Two parallel 20 mm square bars carry the suction cups of a robot's carton gripper, and this part ties them together at one end so that they stay parallel. Their inner faces are 163 mm apart, each with a 5.5 mm hole at mid-height through which an M5 screw reaches 10 mm inward; a flat carrier plate lies flush along the bars' top faces, and the carton passes beneath their lower faces. A hand may lean on it with 150 N, every gram counts against the robot's payload, dust should find no place to settle, and 60 are needed a year.

The gap fixes the length at 163, and a 20 mm height lets the piece lie flush with the bars and under the plate. Inside that square a hollow section saves mass: a closed 20 × 20 profile in 6063-T6 has about 200 mm² of metal, half of a solid bar, so each piece weighs about 90 g.

It is still strong enough. 150 N in the middle gives 150 × 163 / 4 = 6.1 N m, and with a section modulus near 800 mm³ that is about 8 MPa.

The profile's faces are smooth, unlike a slotted one, so card dust has no groove to fill and nothing catches the carton.

Its 4.2 mm centre hole is already the core size for M5. The bar is sawn square and tapped 14 deep at both ends, which takes the screws' 10 mm with room to spare; no bracket or weld is needed.

The part in build123d (millimetres):

```python
"""Edge bar."""

from types import SimpleNamespace
from build123d import *

BAR = 20
CARRIER_Y = 91.5
SLOTS = {40: (8.2, 4.5, 20, 12.25, 6.8), 20: (5.6, 1.8, 11, 5.9, 4.2)}  # opening, lip, room, depth, core hole
PITCH = {2: 0.4, 3: 0.5, 4: 0.7, 5: 0.8, 6: 1, 8: 1.25, 10: 1.5, 12: 1.75}
UP = (Align.CENTER, Align.CENTER, Align.MIN)
CUT = Mode.SUBTRACT


def hole(place, d, depth, along=(0, 0, -1), tap=False, ream=False, sink=0, blind=False, pitch=None):
    return SimpleNamespace(at=Vector(place), along=Vector(along), d=d, depth=depth, tap=tap, ream=ream, sink=sink, blind=blind, pitch=pitch or PITCH.get(d))


def drill(holes):
    """Cuts a table of holes; under a blind thread the core hole runs three pitches on."""
    for h in holes:
        with Locations(Plane(h.at - h.along * 0.2, z_dir=h.along)):
            Cylinder(h.d / 2, h.depth + 0.2, align=UP, mode=CUT)
            if h.tap and h.blind:
                Cylinder((h.d - h.pitch) / 2, h.depth + 3 * h.pitch + 0.2, align=UP, mode=CUT)
            if h.sink:
                Cone(h.sink / 2 + 0.2, 1, h.sink / 2 - 0.8, align=UP, mode=CUT)


QUARTER_TURNS = ((1, 0), (0, 1), (-1, 0), (0, -1))
CLOSED_VOIDS = [[(x * c - y * s, x * s + y * c) for x, y in ((-3.1, 4.2), (3.1, 4.2), (7.5, 8.6), (-7.5, 8.6))] for c, s in QUARTER_TURNS]


def end_threads(d, length, depth, both=True):
    return [hole((0, 0, 0), d, depth, (0, 0, 1), tap=True), hole((0, 0, length), d, depth, tap=True)][:1 + both]


EDGE_BAR_L = 2 * CARRIER_Y - BAR
EDGE_BAR_HOLES = end_threads(5, EDGE_BAR_L, 14)
length = EDGE_BAR_L
holes = EDGE_BAR_HOLES

with BuildPart() as part:
    with BuildSketch():
        Rectangle(BAR, BAR)
        Circle(SLOTS[BAR][4] / 2, mode=CUT)
        for void in CLOSED_VOIDS:
            Polygon(*void, align=None, mode=CUT)
    extrude(amount=length)
    drill(holes)

result = part.part
```
